A flat guard for the lower left of a glass lifter's turning frame. Datum: the hub axis, x right, y up; levels from the glass.

- Shield the battery at x = -238 to -104, y = -98 to -32, as far as the head allows. Its plug reaches level 118.5.
- Also shield the wedge-shaped bay between the diagonal tube, at 237 degrees, and the vertical tube, down to y = -290 for x = -120 to -50.
- Supports: M6 spacers at (-109, -168), (-136, -210) and (0, -185), tops at level 125.
- The lifter's fixed head, 148 mm in radius, stands in the middle while the guard turns round it.
- A pad's stud at (-179, -276) rises to level 130. Its 18 mm nut must be reachable with a socket.
- Rain, knocks, low weight; 200 a year.

All the supports are at one level and everything to be shielded lies below it, so the guard can be a flat sheet without bends. I laser-cut it from 4 mm 5052, which resists rain, and powder-coat it.

The inner edge is an arc of 153 mm radius, 5 mm clear of the fixed head. To the left the sheet passes the battery's end by at least 6 mm. Below, it runs out along the diagonal and then across the bay to (-40, -328).

The stud would rise through the sheet's thickness, so the outline steps back round it. Both edges of this notch stay 33 mm from the stud's centre, which leaves room for a socket on the nut.

Four 6.6 mm holes give the M6 screws play against welded spacers. A short tongue reaches the one at (0, -185). Every corner is rounded at 8 mm, so none catches a glove or a hose. The laser leaves the edges themselves sharp, and powder lies thin there, so they are broken by 0.5 mm all round before coating.

On the brief's three spacers alone, a 3 mm sheet is too weak for knocks over the battery. There it is about 120 mm wide and reaches 190 mm beyond the spacers on the diagonal: about 60 N on its outer corner bends it down 6.5 mm on to the battery's plug, and the plug takes nearly all that a harder knock adds. So I ask the frame's designer for a fourth M6 spacer, 20 mm high, welded to the frame's left horizontal tube at (-190, 0), and the guard's upper edge runs at y = 14 to take in its screw.

Over the battery, the weakest place is then the lower outer corner, 85 mm outside the line from that spacer to the one at (-136, -210). In 4 mm sheet each newton there lowers the corner by about 0.004 mm through bending between the two spacers, 0.014 mm through twist and 0.005 mm through bending of the overhang. That is 0.023 mm in all, so the sheet meets the plug at about 280 N. A 3 mm sheet meets it at about 120 N, so I accept the 0.12 kg that the fourth millimetre adds. Above 280 N the plug still takes nearly all that a harder knock adds.

The model, in build123d:

```python
"""Lower cover. x and y run from the hub axis; z = 0 is the sheet's underside, at level 125."""

import math
from build123d import *

SPREAD = 33  # of the diagonals, each side of the long axis
DIAGONALS = (90 - SPREAD, 90 + SPREAD, 270 - SPREAD, 270 + SPREAD)
CLEAR = {4: 4.5, 6: 6.6, 16: 17}
PLATE = 10  # the notch begins this far to the left of the diagonal's axis
DISC_D = 296
COVER_AT = 200
LONG_COVER_AT = (185, 300)
SHORT_COVER_AT = 190  # the spacer beside the battery, on the left horizontal tube
BOX_LUG_AT = 250
COVER_T = 4  # the lower outer corner meets the battery's plug only at about 280 N
COVER_CORNER = 8
COVER_BORE, COVER_R, NOTCH_U, NOTCH_V = DISC_D / 2 + 5, 326, 296, 33
LOWER_COVER_EDGE = ((-240, 14), (-251, -104), (-176, -205))
LOWER_COVER_TAIL = ((-40, -328), (-30, -205), (14, -205))


def polar(radius, angle):
    return radius * math.cos(math.radians(angle)), radius * math.sin(math.radians(angle))


def on_spoke(angle, u, v):
    """(x, y) of a place along a spoke."""
    return tuple(a + b for a, b in zip(polar(u, angle), polar(v, angle + 90)))


LOWER_SPACERS = [on_spoke(DIAGONALS[2], COVER_AT, 0), on_spoke(DIAGONALS[2], BOX_LUG_AT, 0), (0, -LONG_COVER_AT[0]), (-SHORT_COVER_AT, 0)]
NOTCH_END = math.sqrt(COVER_R ** 2 - NOTCH_V ** 2)


def on_bore(angle, v):
    return on_spoke(angle, math.sqrt(COVER_BORE ** 2 - v ** 2), v)


low = DIAGONALS[2]
with BuildPart() as cover:
    with BuildSketch() as outline:
        with BuildLine():
            a = Polyline(on_bore(180, -LOWER_COVER_EDGE[0][1]), *LOWER_COVER_EDGE, on_spoke(low, NOTCH_U, -PLATE), on_spoke(low, NOTCH_U, NOTCH_V),
                         on_spoke(low, NOTCH_END, NOTCH_V), *LOWER_COVER_TAIL, on_bore(270, LOWER_COVER_TAIL[-1][0]))
            ThreePointArc(a @ 1, polar(COVER_BORE, low), a @ 0)
        make_face()
        fillet(outline.vertices(), COVER_CORNER)
        with Locations(*LOWER_SPACERS):
            Circle(CLEAR[6] / 2, mode=Mode.SUBTRACT)
    extrude(amount=COVER_T)

result = cover.part
```
